Three axial fans, each 92 mm square, 38 mm deep and 0.25 kg, with M4 holes 82.5 mm apart, draw damp air up a duct behind a drive cabinet, and must lift out together from its open top. Taking x from the duct's middle and d from the building wall, the duct is 327 mm wide and runs from d 3 to 135; two side ledges, 19 mm wide, offer M4 threads at x ±151, d 45 and 115, with 50 mm free below their tops. The fans' leads run to one socket at x -142, lower in the duct. On the way out the part passes two lifting lugs, 22 mm wide at x ±60 and reaching d 20, and M10 bolt heads at x ±100; no 12 mm finger may reach a blade from above, and 2,000 are needed a year.

The fans fill most of the duct, so I hang them in a row under one sheet, at 96 mm pitch, which leaves 4 mm between them and 2.5 mm to each ledge. Laser cut and bent 1.5 mm DC01 suits this: the same cut makes the finger guards. Each has three rings of 6 mm slots, half a finger's width, with 2 mm of metal between them, and the solid middle lies over the fan's hub.

The sheet is bent up in front and behind, which stiffens its 324 mm length. At the back it turns again into a lip 15 mm above the floor. Between its notches this closes the duct to within 1.5 mm of the rear sheet, and cable ties through its slots hold the fans' leads underneath.

Four notches in the lip let the tray rise straight past the obstacles: 26 mm wide for the lugs, 24 mm for the bolt heads. They leave 19 cm² open, through which the fans also draw some air from above. A finger fits there too, but the last joint of an 80 mm test finger gets only 50 mm down, and the fans' frames end 53 mm below the lip, so it can't turn in to the blades.

The leads could spoil the way out. Tied under the middle of the lip, at d 16, they would cross the notches and catch under the lugs, which reach d 20. So each tie has one slot in the lip and one in the upright behind, both 7 mm from their corner, at x -124, ±40 and ±80, and draws the leads into that corner. The upright stands at d 30, 4 mm behind the fans. The leads, bundled 7 mm thick at most, then lie beyond d 23, 3 mm clear of the lugs. Edges are brushed for the hands that lift it, then powder coated.

The part in CadQuery (millimetres):

```python
"""Fan tray.

X runs along x, Y up and Z along d. The origin lies in the floor's underside, at x 0 and d 80.
Heights z count from the cabinet's foot.
"""

import cadquery as cq


def grid(xs, zs):
    return [(x, z) for z in zs for x in xs]


def pair(offset, middle=0):
    return (middle - offset, middle + offset)


def about(centres, offsets):
    return [(x + u, z + v) for x, z in centres for u, v in offsets]


CLEAR = {3: 3.4, 4: 4.5, 5: 5.5, 6: 6.6, 8: 9, 10: 10.5}
WIDTH = 330
HALF = WIDTH / 2
SHEET = 1.5  # every bend has an inside radius of one thickness
INNER = HALF - SHEET
BACK = 2 * SHEET  # front face of the back plate
DUCT = 135  # d of the duct's front wall
WALL_BOLT_X = pair(100)  # M10 wall bolts
LUG_X = pair(60)
LUG_WIDTH = 22
LUG_REACH = 20
MAIN_FAN = (92, 38, 82.5)
FAN_RINGS = 3
FAN_RING_PITCH = 8
FAN_SLOT = 6
FAN_STRUT = 4
FAN_X, FAN_D, TRAY_Z = (-96, 0, 96), 80, 795
TRAY_LIP, TRAY_BACK = TRAY_Z + 15, 30  # the tray is a trough, with a lip toward the wall
BOLT_ROOM = 24  # the lip's notches for the wall bolts
LEDGE_X = 151
LEDGE_D = pair(35, FAN_D)
TRAY_SCREWS = grid(pair(LEDGE_X), LEDGE_D)  # (x, d)
FAN_SCREWS = about(grid(FAN_X, [FAN_D]), grid(pair(MAIN_FAN[2] / 2), pair(MAIN_FAN[2] / 2)))  # (x, d)
TIE_SLOT = (5, 2.5)
TIE_CORNER = 7  # from the corner of lip and upright to each slot; keeps the leads clear of the lugs
TIE_X = (-124, -80, -40, 40, 80)  # beside the notches


def level(z):
    """Workplane in (x, d) at height z; it extrudes downward."""
    return cq.Workplane("XZ", origin=(0, z - TRAY_Z, -FAN_D))


def round_bends(body, corners, radius):
    """Round the long edges at the given corners (z, d) of the section."""
    edges = [
        body.edges(cq.selectors.NearestToPointSelector((0, z - TRAY_Z, d - FAN_D))).val()
        for z, d in corners
    ]
    return body.newObject(edges).fillet(radius)


def guard_slots(size):
    """Rings of slots over a fan, too narrow for a finger."""
    guard = cq.Workplane("XY")
    for ring in range(1, FAN_RINGS + 1):
        radius = size / 2 - ring * FAN_RING_PITCH
        guard = guard.union(
            level(TRAY_Z + SHEET).center(0, FAN_D).circle(radius + FAN_SLOT).circle(radius).extrude(SHEET)
        )
    for turn in pair(45):
        for width, angle in ((FAN_STRUT, turn), (FAN_STRUT / 2, turn + 45)):
            strut = cq.Workplane("XY").box(size, SHEET, width, centered=(True, False, True))
            guard = guard.cut(strut.rotate((0, 0, 0), (0, 1, 0), angle))
    return guard


# Three fans hang under their finger guards; the notches in its lip pass the lugs and the wall bolts
edge = DUCT - 1.5
half_length = INNER - 1.5
floor_top, lip_top = TRAY_Z + SHEET, TRAY_LIP + SHEET
tray = (
    cq.Workplane("YZ", origin=(-half_length, -TRAY_Z, -FAN_D))
    .polyline([
        (lip_top, edge),
        (TRAY_Z, edge),
        (TRAY_Z, TRAY_BACK),
        (TRAY_LIP, TRAY_BACK),
        (TRAY_LIP, BACK + 1.5),
        (lip_top, BACK + 1.5),
        (lip_top, TRAY_BACK + SHEET),
        (floor_top, TRAY_BACK + SHEET),
        (floor_top, edge - SHEET),
        (lip_top, edge - SHEET),
    ])
    .close()
    .extrude(2 * half_length)
)
tray = round_bends(
    tray, [(floor_top, edge - SHEET), (floor_top, TRAY_BACK + SHEET), (TRAY_LIP, TRAY_BACK)], SHEET
)
tray = round_bends(
    tray, [(TRAY_Z, edge), (TRAY_Z, TRAY_BACK), (lip_top, TRAY_BACK + SHEET)], 2 * SHEET
)

guard = guard_slots(MAIN_FAN[0])
for x in FAN_X:
    tray = tray.cut(guard.translate((x, 0, 0)))
tray = tray.cut(
    level(floor_top).pushPoints(TRAY_SCREWS + FAN_SCREWS).circle(CLEAR[4] / 2).extrude(SHEET)
)

for x, wide in grid(LUG_X, [LUG_WIDTH + 4]) + grid(WALL_BOLT_X, [BOLT_ROOM]):
    notch = (
        level(lip_top)
        .center(x, (LUG_REACH + 2) / 2)
        .rect(wide, LUG_REACH + 2)
        .extrude(SHEET)
        .edges("|Y")
        .fillet(4)
    )
    tray = tray.cut(notch)

# Two slots for each cable tie: one in the lip, one in the upright
lip_slots = grid(TIE_X, [TRAY_BACK - TIE_CORNER])  # (x, d)
upright_slots = grid(TIE_X, [TRAY_LIP - TIE_CORNER])  # (x, z)
upright = cq.Workplane("XY", origin=(0, -TRAY_Z, TRAY_BACK - FAN_D))
tray = tray.cut(level(lip_top).pushPoints(lip_slots).slot2D(*TIE_SLOT).extrude(SHEET))
tray = tray.cut(upright.pushPoints(upright_slots).slot2D(*TIE_SLOT).extrude(SHEET))

result = tray
```
